In a mower's height adjustment, a knob's gear sits too far from the gear it must turn. Bridge the two.

Datum: the new gear's axis, z = 0 at the underside of all gears.

1. Knob gear: acetal, 19 teeth, module 2, 20 degrees, 57 away on one side.
2. Driven gear: acetal, 57 teeth, 95 away on the other side. Both are 6.5 high.
3. Journal: a plastic pin of the cover, 9.0 to 9.15 in diameter, ending at z -0.1 with a 12 mm washer; shoulder above at z 6.8.
4. The cover, with this gear on it, is lowered blind onto the driven gear. The knob then stands at its low stop and the driven gear in its lowest notch, so that teeth face gaps.
5. Knob torque up to 0.45 N m, by hand, a few times a season. Dry, no greasing.
6. 10,000 a year.

The centres fix the teeth: 57 mm to a 19-tooth gear and 95 mm to a 57-tooth gear both give 38 teeth of module 2. The part only carries motion, so the ratio between its neighbours stays 3:1.

Both neighbours are acetal, so I mould this one in PA6; unlike plastics wear less on each other when dry. The tooth force is 0.45 / 0.019 = 24 N, which bends a tooth 6.5 mm wide to about 5 MPa.

The teeth are bevelled at the underside, 1.8 mm high at their tips. Alone, this would not lead them into the gaps of the driven gear when the cover comes down: the bevel slopes only toward the axis, and at the underside the teeth still reach a radius of 37 mm, 1 mm over the driven gear's tips (95 - 59 = 36 mm). With 0.5 mm of backlash, a tooth more than 0.25 mm off the middle of its gap would land on another tooth. So both flanks of each tooth are bevelled at the underside too, 1 mm in and 1.8 mm high; the teeth then find their gaps from up to 1.25 mm off. The 4.7 mm of full tooth above the bevel bend to about 7 MPa, which is still little for PA6.

Between rim and boss the top is hollowed to a 2.5 mm web, which keeps the walls even and the gear flat. The boss is 14.4 mm thick, with a bore of 9.4 to 9.5 mm for easy running. At 6.5 mm high it has 0.4 mm of end play between shoulder and washer.

CAD program (CadQuery, mm):

```python
"""Idler, about its own axis. Its underside, the brief's z = 0, lies at z = 179 here."""

import math
import cadquery as cq

BOSS_D = 9
MODULE = 2
IDLER_TEETH = 38
GEAR_Z = (179, 185.5)


def tan(degrees):
    return math.tan(math.radians(degrees))


def polar(r, degrees):
    return r * math.cos(math.radians(degrees)), r * math.sin(math.radians(degrees))


def turned(points):
    """An (r, z) profile revolved about z."""
    return cq.Workplane("XZ").polyline(points).close().revolve(360, (0, 0, 0), (0, 1, 0))


def peg(d, z0, z1, draft=0):
    """A round boss, pin or hole of diameter d at z0 that narrows by its draft toward z1."""
    return turned([(0, z0), (d / 2, z0), (d / 2 - abs(z1 - z0) * tan(draft), z1), (0, z1)])


def gear_profile(teeth, z):
    """Involute teeth of 20 degrees, with 0.25 of backlash on each gear."""
    pitch = MODULE * teeth / 2
    base, root, tip = pitch * math.cos(math.radians(20)), pitch - 1.3 * MODULE, pitch + MODULE
    involute = lambda r: math.sqrt(max(r * r / base ** 2 - 1, 0)) - math.acos(min(base / r, 1))
    half = lambda r: math.degrees((MODULE * math.pi / 2 - 0.25) / (2 * pitch) + involute(pitch) - involute(r))
    low = max(base, root)
    mid = (low + tip) / 2
    profile = cq.Workplane("XY", origin=(0, 0, z))
    for k in range(teeth):
        a = 360 * k / teeth
        at = lambda r, s, a=a: polar(r, a + s * half(r))
        profile = profile.lineTo(*at(root, -1)) if k else profile.moveTo(*at(root, -1))
        profile = (
            profile.lineTo(*at(low, -1))
            .threePointArc(at(mid, -1), at(tip, -1))
            .lineTo(*at(tip, 1))
            .threePointArc(at(mid, 1), at(low, 1))
            .lineTo(*at(root, 1))
        )
    return profile.close()


(z0, z1), rim, tip = GEAR_Z, MODULE * (IDLER_TEETH / 2 - 2.5), MODULE * (IDLER_TEETH / 2 + 1)

idler = gear_profile(IDLER_TEETH, z0).extrude(z1 - z0)
idler = idler.cut(turned([(tip - 3, z0), (tip + 1, z0), (tip + 1, z0 + 2.4)]))  # bevels the tips of the teeth at the underside

gap = cq.Solid.makeLoft(
    [
        cq.Wire.makePolygon(
            [
                cq.Vector(tip - 4.2 - k, -1 - k, z),
                cq.Vector(tip + 1 - k, -2.3 - k, z),
                cq.Vector(tip + 1 - k, 2.3 + k, z),
                cq.Vector(tip - 4.2 - k, 1 + k, z),
            ],
            close=True,
        )
        for k, z in ((0.85, z0), (0, z0 + 1.9))
    ],
    True,
)
gaps = cq.Workplane("XY").polarArray(0, 180 / IDLER_TEETH, 360, IDLER_TEETH).eachpoint(lambda loc: gap.moved(loc))
idler = idler.cut(gaps)  # widens each gap toward the underside: bevels the flanks 1 in and 1.8 high

idler = (
    idler.cut(peg(2 * rim, z1, z0 + 2.5, 1))
    .union(peg(BOSS_D + 5.4, z0 + 2, z1, 1))
    .cut(peg(BOSS_D + 0.5, z1, z0, 0.5))
)

result = idler
```
